- Arm that tows the moving end of an energy chain beside a stage's carriage; two in each machine, 80 a year.
- Datum: the carriage's side face; x along travel from the carriage's end; z 0 is the chain's underside.
- Carriage: two M4 threads, 11 deep, at x 28.5 and 44.5, z −11.
- Chain: two end blocks, each 9 long, 7.5 wide and 15 high, centred at x 85.5, 10.75 and 54.25 mm out from the side face. Each takes an M3 screw from above that reaches 7 mm below z 0. The blocks must not turn on their screws.
- A cable clamp 8 mm long stands at x 20, 32.5 mm out, on one M3. One of the two brackets takes a cable tie between the end blocks instead.
- A fixed connector panel passes below, its top at z −20.5.
- Pull from chain and cables when the carriage hits its stop: about 50 N along x.

Towing 50 N at 32.5 mm from the carriage gives 1.6 N m. Over two screws 16 mm apart that is a 100 N couple, which M4 takes easily, so reach and clearance set the shape.

The bracket is milled from 6061, 58 mm wide to carry both end blocks. Its root is 17.5 mm deep, because the M4 screws run through it sideways with their heads sunk 7 mm. That leaves 3 mm above the panel. Past the screws it slopes up to an arm 8.5 mm thick, enough for the M3 threads of the chain.

Behind each end block stands a post 5 mm thick and as high as the chain, 15 mm. The block lies 0.1 mm from it and cannot turn on its single screw. The posts are cut from the same piece, with a 3 mm radius at the root. A third M3 thread between them takes the tie, and a blind one at x 20 the clamp. The front end is bowed by 5 mm.

CAD program (build123d, mm):

```python
"""Long chain bracket."""

from types import SimpleNamespace as Sizes
from build123d import *

PITCH = {2: 0.4, 2.5: 0.45, 3: 0.5, 4: 0.7, 5: 0.8, 6: 1}  # ISO metric coarse
CLEAR = {2: 2.4, 2.5: 2.9, 3: 3.4, 4: 4.5, 5: 5.5, 6: 6.6}  # ISO 273
SINK = {2: 4.3, 2.5: 5, 3: 6, 4: 8, 5: 9.5, 6: 11}
EDGE_CHAMFER = 1
LINK_H = 15
CHAIN_OUT = 32.5
CHAIN_PIN_X = 99
END_X = 13.5
END_Y = 21.75
END_L = 9
END_W = 7.5
BRACKET_W, BRACKET_H, ARM_T, STOP_T, BRACKET_BOLT_Z, BRACKET_SINK = 58, 17.5, 8.5, 5, -11, 7
STOP_X = CHAIN_PIN_X - END_X - END_L / 2 - 0.1
LONG_BRACKET = Sizes(name="Long chain bracket", side=-1, front=17, bow=5, bolts=(28.5, 44.5), knee=52, inner_post=LINK_H, grip_x=20)
DOWN = (Align.CENTER, Align.CENTER, Align.MAX)
CUT = Mode.SUBTRACT
FACING = {"+z": (0, 0, 0), "-z": (180, 0, 0), "+x": (0, 90, 0), "-x": (0, -90, 0), "+y": (-90, 0, 0), "-y": (90, 0, 0)}


def spots(points, facing="+z"):
    """Places on a face, each with its z pointing out of the metal."""
    return [Location(point, FACING[facing]) for point in points]


def sunk(places, depth):
    return [place * Pos(0, 0, -depth) for place in places]


def drilled(places, diameter, depth):
    with Locations(*places):
        Cylinder(diameter / 2, depth, align=DOWN, mode=CUT)


def tapped(places, size, depth):
    """Blind threads, drilled two pitches deeper."""
    drilled(places, size, depth)
    drilled(places, size - PITCH[size], depth + 2 * PITCH[size])


def counterbored(seats, size, below, above):
    drilled(seats, CLEAR[size], below)
    drilled(sunk(seats, -above), SINK[size], above)


def slab(xs, ys, zs, mode=Mode.ADD):
    with Locations(tuple(sum(span) / 2 for span in (xs, ys, zs))):
        Box(*(abs(span[1] - span[0]) for span in (xs, ys, zs)), mode=mode)


def outline(corners, plane=Plane.XY, mirrored=False):
    """A sketch through corners (a, b) or (a, b, radius); mirrored adds the other half."""
    if mirrored:
        corners = [*corners, *((-c[0], *c[1:]) for c in reversed(corners))]
    with BuildSketch(plane) as sketch:
        with BuildLine():
            Polyline(*(c[:2] for c in corners), close=True)
        make_face()
        for a, b, radius in (c for c in corners if len(c) == 3):
            fillet(sketch.vertices().sort_by_distance((a, b, 0))[0], radius)
    return sketch.sketch


def bracket_spots(b, out):
    return spots(((x, b.side * out, BRACKET_BOLT_Z) for x in b.bolts), "+y" if b.side > 0 else "-y")


def bowed(half, edge, crown, plane):
    """A plan with a straight back on x = 0 and a convex front."""
    with BuildSketch(plane) as plan:
        with BuildLine():
            Polyline((edge, half), (0, half), (0, -half), (edge, -half))
            ThreePointArc((edge, -half), (crown, 0), (edge, half))
        make_face()
    return plan.sketch


b = LONG_BRACKET

end, stop = CHAIN_PIN_X - END_X + END_L / 2, STOP_X
slope = BRACKET_H - ARM_T
with BuildPart() as bracket:
    extrude(outline([(b.front, 0), (b.front, -BRACKET_H), (b.knee, -BRACKET_H), (b.knee + slope, -ARM_T, 3), (end, -ARM_T), (end, 0)],
                    Plane.XZ), BRACKET_W, dir=(0, b.side, 0))
    if b.bow:
        nose = Plane((b.front + 1, b.side * BRACKET_W / 2, 0), x_dir=(-1, 0, 0))
        extrude(bowed(BRACKET_W / 2, 1, 1 + b.bow, nose), BRACKET_H, dir=(0, 0, -1))
    rim = bracket.edges().group_by(Axis.Z)[-1]
    chamfer([edge for edge in rim if edge.center().X < stop and abs(edge.center().Y) > 1], EDGE_CHAMFER)
    slab((stop - 2 * STOP_T, end), (0, b.side * BRACKET_W), (-2 * EDGE_CHAMFER, 0))
    lanes = [b.side * (CHAIN_OUT + y) for y in (-END_Y, END_Y)]
    for y, high in zip(lanes, (b.inner_post, LINK_H)):  # posts that keep the chain's ends from turning
        root = (stop - STOP_T, 0, 3) if high == LINK_H else (stop - STOP_T, 0)
        extrude(outline([(stop - 2 * STOP_T, 0), root, (stop - STOP_T, high), (stop, high), (stop, -1), (stop - 2 * STOP_T, -1)],
                        Plane.XZ.offset(-y)), END_W / 2, both=True)
    counterbored(bracket_spots(b, BRACKET_W - BRACKET_SINK), 4, BRACKET_W, BRACKET_SINK)
    drilled(spots((CHAIN_PIN_X - END_X, y, 0) for y in (*lanes, b.side * CHAIN_OUT)), 3, ARM_T)
    if b.grip_x:
        tapped(spots([(b.grip_x, b.side * CHAIN_OUT, 0)]), 3, 8)

result = bracket.part
```
